- Covers the place where a scooter robot's upright post enters its deck, and should look like the root of a steering stem.
- Datum: the post's axis, at the deck's top face.
- Post: round, 25 mm, vertical. It is lowered through this part after the part is on the deck.
- Deck: flat ABS, 2.5 mm thick. Its underside can be reached at that stage.
- Room on the deck: 65 mm ahead of the axis, 100 mm to each side, and 39.4 mm behind, where a raised ridge begins.
- Load: knocks from shoes and cleaning only. The deck holds the post.
- Indoors, in plain view.
- 2,000 a year.

Nothing structural is asked of this part, so it is a thin cover: ABS, injection moulded, with walls of about 2.5 to 3 mm. It is about 112 mm wide, 77 mm deep and 52 mm high, and its back edge ends 39 mm behind the axis, just short of the ridge.

A wide skirt rises to a step at 27 mm, and a slimmer neck runs on up to the post. At the step the wall thins to 1.5 mm; a knock of 100 N at the top puts only about 1 MPa on it there. The shape narrows all the way up and is open below, so the mould needs no slides.

The top hole is 25.2 mm, which leaves 0.1 mm all round the post and hides the gap. A 1 mm lead-in at 45 degrees catches the post as it comes down. Three bosses inside take 2.9 mm thread-forming screws from under the deck, so no fastener shows. Their 3.3 mm holes in the deck leave 0.2 mm of play, twice the gap round the post, so the screws are tightened only when the post is in and has centred the cover.

The part in build123d (millimetres):

```python
"""Collar."""

import math
from build123d import *

WALL = 2.5
RIB_DRAFT, PIN_DRAFT = 0.6, 0.52
SCREW, BIG_SCREW, SMALL_SCREW = 2.9, 3.5, 2.2  # thread-forming screws
PILOT = {SCREW: 2.3, BIG_SCREW: 2.8, SMALL_SCREW: 1.7}
LEAD_IN = 1  # at the top hole, where the post enters
POST_D = 25
COLLAR_STEP, COLLAR_HEIGHT = 27, 52
COLLAR_FLARE, COLLAR_EDGE = 1.8, 1.5  # its skirt is hollowed by so much, and the edge of its step is rounded
COLLAR_FOOT = [(0, -45, 70), (60, -17, 9), (24, 39, 10), (-24, 39, 10), (-60, -17, 9)]
COLLAR_WAIST = [(0, -28, 36), (35, -9, 8), (18, 27, 10), (-18, 27, 10), (-35, -9, 8)]
COLLAR_NECK = [(0, -25.5, 32), (31, -8, 8), (16, 24.5, 10), (-16, 24.5, 10), (-31, -8, 8)]
COLLAR_TOP_D = 31
COLLAR_SCREWS = [(33, -13), (-33, -13), (0, 27)]


def tan(angle):
    return math.tan(math.radians(angle))


def corner_arcs(corners, inset=0, z=0):
    """Start, corner, end and weight of each arc of an anticlockwise outline of (x, y, radius), moved inward by inset."""
    points, arcs = [Vector(x, y, z) for x, y, _ in corners], []
    for k, (point, (_, _, radius)) in enumerate(zip(points, corners)):
        come, go = (point - points[k - 1]).normalized(), (points[(k + 1) % len(points)] - point).normalized()
        turn = math.atan2(come.cross(go).Z, come.dot(go))
        corner = point + Vector(0, 0, 1).cross(come + go).normalized() * (inset / math.cos(turn / 2))
        reach = max(radius - inset * math.copysign(1, turn), 0.5) * abs(math.tan(turn / 2))
        arcs.append((corner - come * reach, corner, corner + go * reach, math.cos(turn / 2)))
    return arcs


def outline(corners, inset=0, z=0):
    """The outline as lines and arcs at height z."""
    arcs, edges = corner_arcs(corners, inset, z), []
    for (start, corner, end, weight), following in zip(arcs, arcs[1:] + arcs[:1]):
        edges += [Edge.make_three_point_arc(start, (start + corner * (2 * weight) + end) / (2 + 2 * weight), end), Edge.make_line(end, following[0])]
    return Wire(edges)


def peg(x, y, z0, z1, d, draft=0):
    """A round from z0, where it is d across, to z1; it widens by the draft."""
    plane, length = Plane((x, y, z0), (1, 0, 0), (0, 0, z1 - z0)), abs(z1 - z0)
    return Solid.make_cone(d / 2, d / 2 + length * tan(draft), length, plane) if draft else Solid.make_cylinder(d / 2, length, plane)


def one(shapes):
    """The shapes as one solid."""
    first, *others = shapes
    return (first.fuse(*others) if others else first).solid()


def within(form, shapes):
    """The parts of these ribs and bosses that lie inside a shell's form."""
    return [solid for shape in shapes for solid in (shape & form).solids()]


def pilot(x, y, mouth, end, screw=SCREW):
    """The cored hole for a thread-forming screw."""
    return peg(x, y, mouth, end, PILOT[screw] + 0.08, -PIN_DRAFT)


def boss(x, y, tip, root, screw=SCREW):
    return peg(x, y, tip, root, 2.1 * screw, RIB_DRAFT) - pilot(x, y, tip, root, screw)


def ring_of(radius, angles):
    return [(radius * math.cos(math.radians(a)), radius * math.sin(math.radians(a))) for a in angles]


def collar_form(inset=0):
    round_top = [(x, y, COLLAR_TOP_D / 2 - 0.5) for x, y in ring_of(COLLAR_TOP_D / 2 / math.cos(math.pi / 5), range(-90, 270, 72))]
    halfway = [[(low + high) / 2 for low, high in zip(*pair)] for pair in zip(COLLAR_FOOT, COLLAR_WAIST)]
    skirt = Solid.make_loft([outline(COLLAR_FOOT, 1.35 * inset, 0), outline(halfway, COLLAR_FLARE + 1.2 * inset, COLLAR_STEP / 2 - inset * 0.3), outline(COLLAR_WAIST, inset, COLLAR_STEP - inset * 0.6)])
    if not inset:
        skirt = skirt.fillet(COLLAR_EDGE, skirt.faces().sort_by(Axis.Z)[-1].edges())
    neck = Solid.make_loft([outline(COLLAR_NECK, inset * 1.1, COLLAR_STEP - inset * 0.6), outline(round_top, inset * 0.9, COLLAR_HEIGHT - inset)], ruled=True)
    return one([skirt, neck])


def funnel(x, y, mouth, d):
    """The lead-in to a hole that is entered from above."""
    return peg(x, y, mouth - LEAD_IN, mouth + 0.2, d, 45)


with BuildPart() as collar:
    add(collar_form())
    add(collar_form(WALL), mode=Mode.SUBTRACT)
    add(within(collar_form(WALL / 2), [boss(x, y, 0, COLLAR_HEIGHT) for x, y in COLLAR_SCREWS]))
    add([peg(0, 0, COLLAR_HEIGHT - 4, COLLAR_HEIGHT, POST_D + 0.2), funnel(0, 0, COLLAR_HEIGHT, POST_D + 0.2)], mode=Mode.SUBTRACT)

result = collar.part
```
